A standing reception robot carries its torso on two upright posts hidden in hollow legs, and this is the long middle member of a post. It joins a mild steel foot to a mild steel plug whose facing shoulders are 999 mm apart; from each shoulder a spigot 35.7 mm across and 16 mm long reaches inward on the common axis. The leg covers leave openings of 41 mm round it. When the robot is bolted down and pushed at shoulder height with 95 N, one post takes 67 N m at its lower end, besides about 100 N of weight. It stands indoors, and 80 are needed a year.

Bending decides this piece, so I want the steel as far from the axis as the 41 mm openings allow. A stock tube of 40 x 2 mm leaves 0.5 mm all round, and its 36 mm bore slips over the spigots with 0.3 mm of play.

Its section modulus is about 2,160 mm³, so 67 N m gives 31 MPa. S235 yields at 235 MPa. The 100 N of weight adds less than 1 MPa.

Mild steel also welds readily to the two ends. The spigots line the parts up, and the shoulders set the post's length, so all that the tube needs is two square saw cuts 999 mm apart. It has no holes or threads. I coat it after welding, because heat would burn off any earlier coat at the joints.

The part in CadQuery (millimetres):

```python
"""Leg tube."""

import cadquery as cq

FOAM_GAP = 3
BASE_T = 12
PAD_H = 4
TUBE_D = 40
TUBE_WALL = 2
SHIM_T, SHIMS = 2, 3  # none to six on each post, to suit legs that come out of their moulds up to 7 short or long
FOOT_H = 24
PLUG_H = 12
FLOOR_Z = PAD_H + BASE_T
WAIST_Z = 1054
PLATE_Z = WAIST_Z + FOAM_GAP  # the posts carry the plate; the hollow legs may grow and shrink under it
TUBE_L = PLATE_Z - FLOOR_Z - FOOT_H - PLUG_H - SHIMS * SHIM_T

inside = TUBE_D - 2 * TUBE_WALL
outside = TUBE_D
height = TUBE_L

ring = cq.Workplane("XY").circle(outside / 2).circle(inside / 2).extrude(height)

result = ring
```
